The top of a pump cabinet is a 1.52 mm steel sheet, 509 deep, between side walls 707 apart. A vacuum oven stands on it. Two beams under the sheet, one below each row of the oven's feet, carry the weight to the sides.

Requirements, with x from the cabinet's left outer face, 710 from the right one:
- Oven with load: 110 kg. Take 270 N at each of two feet per beam, at x 257 and 607.
- M8 bolts come up through sheet and beam at x 110 and 675, and draw the oven down.
- The feet's own bolts have their heads below, reaching 6.9 down from the sheet's upper face; a 13 mm socket, 22 in outside diameter, must reach them from below at x 257 and 607.
- The side walls turn into the top with an inside radius of 1.5.
- Indoors, in a ventilated cabinet.
- 1200 a year.

Without beams the sheet would carry the oven alone: about 108 N·m ÷ (509 × 1.52² ÷ 6) = 550 MPa, far past yield. Each beam takes half of that moment, 54 N·m, greatest at the left foot.

It is a channel of 1.9 mm DC01, 60 wide and 25 high, laser-cut, folded and powder coated after welding. The weakest section lies right there, where the 24 hole for the socket cuts the web. About 580 mm³ of section modulus remains, so 54 000 ÷ 580 = 93 MPa, with no help counted from the sheet.

The web lies flat against the sheet for welding, and 18 of it remains at each side of the large holes. The legs point down, which leaves the channel open to the spanner. The M8 bolts pass through 9 mm holes.

At 700 long the beam stops 3.5 short of each wall and so clears the bends.

CAD program (OpenSCAD, mm):

```openscad
// Deck beam. x = 0 is the cabinet's middle, 355 from its left outer face; z = 0 is the web's upper face.

$fn = 96;
eps = 0.01;

T_BEAM = 1.9;
CLEAR_8 = 9;
WIDTH = 710;
MIDDLE = WIDTH / 2;
DOOR_WIDTH = 556;
AXIS_X = WIDTH - DOOR_WIDTH / 2;
CHANNEL_WIDTH = 60;
CHANNEL_HEIGHT = 25;
CHANNEL_LENGTH = 700;
JOIN_XS = [110, 675];  // bolts between oven and cabinet
FOOT_X = 175;
SOCKET_HOLE = 24;
FOOT_XS = [for (side = [-1, 1]) AXIS_X + side * FOOT_X];

module holes(diameter, start, end, xs) {
    for (x = xs)
        translate([x, 0, start - eps])
            cylinder(d = diameter, h = end - start + 2 * eps);
}

// A rectangle from bottom to top with its two upper corners rounded.
module arch(width, bottom, top, radius) {
    hull() {
        for (side = [-1, 1])
            translate([side * (width / 2 - radius), top - radius])
                circle(radius);
        translate([-width / 2, bottom])
            square([width, top - radius - bottom]);
    }
}

// A sheet with its outer face on z = 0, folded down at its lower and upper edge.
module channel(length, width, height, t) {
    rotate([90, 0, 90])
        linear_extrude(length, center = true)
            difference() {
                arch(width, -height, 0, 2 * t);
                arch(width - 2 * t, -height - eps, -t, t);
            }
}

difference() {
    channel(CHANNEL_LENGTH, CHANNEL_WIDTH, CHANNEL_HEIGHT, T_BEAM);
    holes(CLEAR_8, -T_BEAM, 0, [for (x = JOIN_XS) x - MIDDLE]);
    holes(SOCKET_HOLE, -T_BEAM, 0, [for (x = FOOT_XS) x - MIDDLE]);
}
```
